Wanted: the bearing carrier for a pair of track wheels, which share one rotating axle. Eight sit in sprung cranks and two on the track tensioners, so 400 a year are needed.

- Bearings: two sealed 6205 (25 × 52 × 15). Their inner rings are pressed on the axle against shoulders 20 mm apart, so the bearings lie 10 to 25 mm each side of the middle.
- Wheels: their inner faces are 52 mm apart and turn.
- Track: guide horns pass between the wheels, down to a radius of 46 mm from the axle.
- Crank: two S355 plates, 10 mm thick with 28 mm between them, are joined permanently to this part.
- Tensioner: the end of a 42 mm S355 bar is joined in the same way to the middle of its outside.
- Load: about 600 N at rest, and several times that over kerbs.
- The axle must turn freely after assembly.

The crank's plates are welded on, so this is a weldable steel tube, S355. Welding pulls a thin ring out of round. I therefore turn the outside first and bore the bearing seats only after welding.

The outside is 65 mm: 6.5 mm of wall round each bearing, and 13.5 mm of air to the guide horns. At 50 long it stands 1 mm clear of each wheel and 1 mm proud of each plate.

The axle's shoulders already fix the distance between the bearings. If the tube fixed it too, any error would load them against each other. So the seats are 52.02 mm, a sliding fit, and 15.1 deep, which leaves each outer ring 0.1 mm of float. Between the seats a land with a 46 mm bore stands 3 mm proud. It keeps the tube from wandering along the axle.

The model, in OpenSCAD:

```openscad
// Hub tube.

$fn = 96;

HUB_D = 65;
HUB_L = 50;
// the wheel bearings' outer rings slide in their seats, each with this end float
HUB_SEAT = 52.02;
HUB_FLOAT = 0.1;
CHAMFER = 0.5;

z = HUB_L / 2;
seat = HUB_SEAT / 2;
floor = HUB_L / 2 - 15 - HUB_FLOAT;

// The half section (r, z) of the turned piece.
module section() {
    polygon([
        [seat + CHAMFER, -z],
        [HUB_D / 2 - CHAMFER, -z],
        [HUB_D / 2, -z + CHAMFER],
        [HUB_D / 2, z - CHAMFER],
        [HUB_D / 2 - CHAMFER, z],
        [seat + CHAMFER, z],
        [seat, z - CHAMFER],
        [seat, floor],
        [23, floor],
        [23, -floor],
        [seat, -floor],
        [seat, -z + CHAMFER]
    ]);
}

// seats of two 6205 bearings
rotate_extrude() section();
```
